- Shows the knee angle and the stop settings on a brace hinge, read through a clear cover that turns over it with a pointer.
- Datum: outer face of the fixed hinge plate, and the pivot axis.
- The plate offers two 2.8 mm holes, 3 mm deep, 17 mm either side of the axis.
- A 9.5 mm pivot collar passes through the middle.
- Under the scale, two stop carriers swing up to 2.95 mm above the plate. Their arms are 6 mm wide; the arms' middles sweep 45° each and never come nearer than 52° to the line through the two holes, on the side where they face each other.
- The cover leaves room up to 4.6 mm above the plate and to a radius of 23.8 mm.
- Marks every 15°, two of them 52.5° either side of one hole, to match the stop settings.
- No load but handling. Indoors.
- Two per brace, 20 a year.

Fine marks on a thin disc, twenty a year: resin printing with the ticks facing up gives crisp edges without printing plates or a mould.

The disc is 47 mm across and 1.2 mm thick. Its underside stands 3.1 mm above the plate, just clear of the carriers, and its top leaves 0.3 mm under the cover. It rests on two 5 mm posts on the line of the holes, where no carrier arm passes. Below each post a 2.5 mm peg, 2.7 mm long, enters the plate. Two pegs also stop the scale from turning, and the cover keeps it down, so it needs no screw.

The centre hole is 9.8 mm, loose round the collar, so the pivot can't drag the scale. The ticks are grooves 11 mm long, 0.7 mm wide and 0.3 mm deep, every 15° over an arc of 255°. Sunk marks can't rub on the cover.

The part in CadQuery (millimetres):

```python
"""Dial scale. Its x runs through the posts; the ticks match the stop settings."""

import cadquery as cq

SIDES = (-1, 1)  # the two posts, along x
FORK_PLATE = 3
PIVOT_COLLAR = 9.5
NOTCH_PITCH = 15
KEY_PLAY = 0.3
STOP_ANGLES = (0, 105)
CARRIER = 2.8
SCALE_D = 47
SCALE = 1.2
SCALE_TURN, SCALE_POSTS, POST_D, PEG_D = 52.5, 17, 5, 2.5  # the scale stands on two posts between the stops' ways
SCALE_Z = CARRIER + KEY_PLAY

top = SCALE_Z + SCALE
post_points = [(side * SCALE_POSTS, 0) for side in SIDES]
tick_count = (STOP_ANGLES[0] + 360 - STOP_ANGLES[1]) // NOTCH_PITCH + 1

posts = cq.Workplane("XY").pushPoints(post_points).circle(POST_D / 2).extrude(SCALE_Z)
pegs = cq.Workplane("XY").pushPoints(post_points).circle(PEG_D / 2).extrude(-(FORK_PLATE - KEY_PLAY))
ticks = (
    cq.Workplane("XY")
    .workplane(offset=top)
    .polarArray(15, STOP_ANGLES[1] - SCALE_TURN, NOTCH_PITCH, tick_count, fill=False)
    .rect(11, 0.7)
    .extrude(-0.3)
)

scale_disc = (
    cq.Workplane("XY")
    .workplane(offset=SCALE_Z)
    .circle(SCALE_D / 2)
    .circle((PIVOT_COLLAR + KEY_PLAY) / 2)
    .extrude(SCALE)
    .union(posts)
    .union(pegs)
    .cut(ticks)
)

result = scale_disc
```
